- Each side of a steriliser's cabinet has one fixed rail, between the vessel's mounting plate and the plastic deck. It supports the deck's side and holds the top of a removable side panel; 1,200 a year.
- Datum: the cabinet side's outer face, mid-length, and the mounting plate's top.
- Mounting plate: earthed steel, its edge 26 mm inside the face. M4 threads lie 34 mm inside, 222 mm either side of the middle.
- Deck: underside 66 mm up, with one 4.2 mm tapping screw 14 mm inside the face at mid-length.
- Side panel: its top lip lies 1 mm below the datum. It has 5 mm holes 14 mm inside the face, 200 mm either side of the middle, and must slip off downward while the rail stays put.
- Front and rear panels: edges 252.5 mm either side of the middle.
- Lock guides stand on the mounting plate, the nearest 42.7 mm inside the face.
- Loads: a hand resting on the deck's edge, and outward pulls on the panel.
- Outside wiped with 70% ethanol.
- Mains wires run inside the cabinet, and one that comes loose can reach the rail, so the rail must be earthed.

The rail bridges a 66 mm height between plate and deck, and its outer face shows, so I make it a channel of the cabinet's kind: 1.2 mm DC01, laser cut, bent and powder coated white. Coated all over, the rail has no sure earth, because the coat insulates it from the mounting plate, and a loose mains wire could make it live. So a circle of 10 mm round each 5 mm hole is masked from the coat, on both faces of the lower flange, and the M4 screws earth the rail. Their 8 mm heads lie wholly on the bare circle, even when the rail is shifted by the full 0.5 mm of play.

The lower flange is 42 mm deep. It needs that depth because the plate starts 26 mm inside the face, which leaves 16 mm of flange resting on it. The nearest lock guide then stands only 0.7 mm away, so the flange can't be deeper. Two 5 mm holes take M4 screws with 0.5 mm of play each way to line up the outer face.

The upper flange is 25 mm deep and has one 3.2 mm hole, in which the deck's tapping screw cuts its thread. Two 4 mm holes in the lower flange hold pegs that point down into the side panel's lip, so the panel comes off without disturbing rail or deck. The length of 504 mm leaves a 0.5 mm seam at each end. The rail is symmetrical about its middle, so one part serves both sides.

CAD program (CadQuery, mm):

```python
"""Side rail. x runs inward from the outer face, and y = 0 is mid-length; z = 0 is the floor, 787 below the mounting plate's top."""

import cadquery as cq

FRONT = -345
REAR = 310
PLATE_Z = 787
PANEL_TOP = 853
DEPTH = REAR - FRONT
SKIN = 1.2
WING, LIP, SEAM = 75, 25, 0.5
SIDE_L = DEPTH - 2 * (WING + SEAM)
DECK_IN = 14
RAIL_LIP, RAIL_IN, RAIL_SCREWS, SIDE_TOPS = 42, 34, (-222, 222), (-200, 200)


# the section of bent sheet: outer side, then inner side
rail = (
    cq.Workplane("XZ")
    .moveTo(RAIL_LIP, PLATE_Z)
    .lineTo(2 * SKIN, PLATE_Z)
    .tangentArcPoint((-2 * SKIN, 2 * SKIN))
    .lineTo(0, PANEL_TOP - 2 * SKIN)
    .tangentArcPoint((2 * SKIN, 2 * SKIN))
    .lineTo(LIP, PANEL_TOP)
    .lineTo(LIP, PANEL_TOP - SKIN)
    .lineTo(2 * SKIN, PANEL_TOP - SKIN)
    .tangentArcPoint((-SKIN, -SKIN))
    .lineTo(SKIN, PLATE_Z + 2 * SKIN)
    .tangentArcPoint((SKIN, -SKIN))
    .lineTo(RAIL_LIP, PLATE_Z + SKIN)
    .close()
    .extrude(SIDE_L / 2, both=True)
)

# for the M4 screws, which earth the rail: 10 mm round each hole is masked from the coat, on both faces
screws = (
    cq.Workplane("XY", origin=(0, 0, PLATE_Z))
    .pushPoints([(RAIL_IN, y) for y in RAIL_SCREWS])
    .circle(2.5)
    .extrude(5)
)
# for the pegs
pegs = (
    cq.Workplane("XY", origin=(0, 0, PLATE_Z))
    .pushPoints([(DECK_IN, y) for y in SIDE_TOPS])
    .circle(2)
    .extrude(5)
)
top = cq.Workplane("XY", origin=(DECK_IN, 0, PANEL_TOP)).circle(1.6).extrude(-5)

result = rail.cut(screws).cut(pegs).cut(top)
```
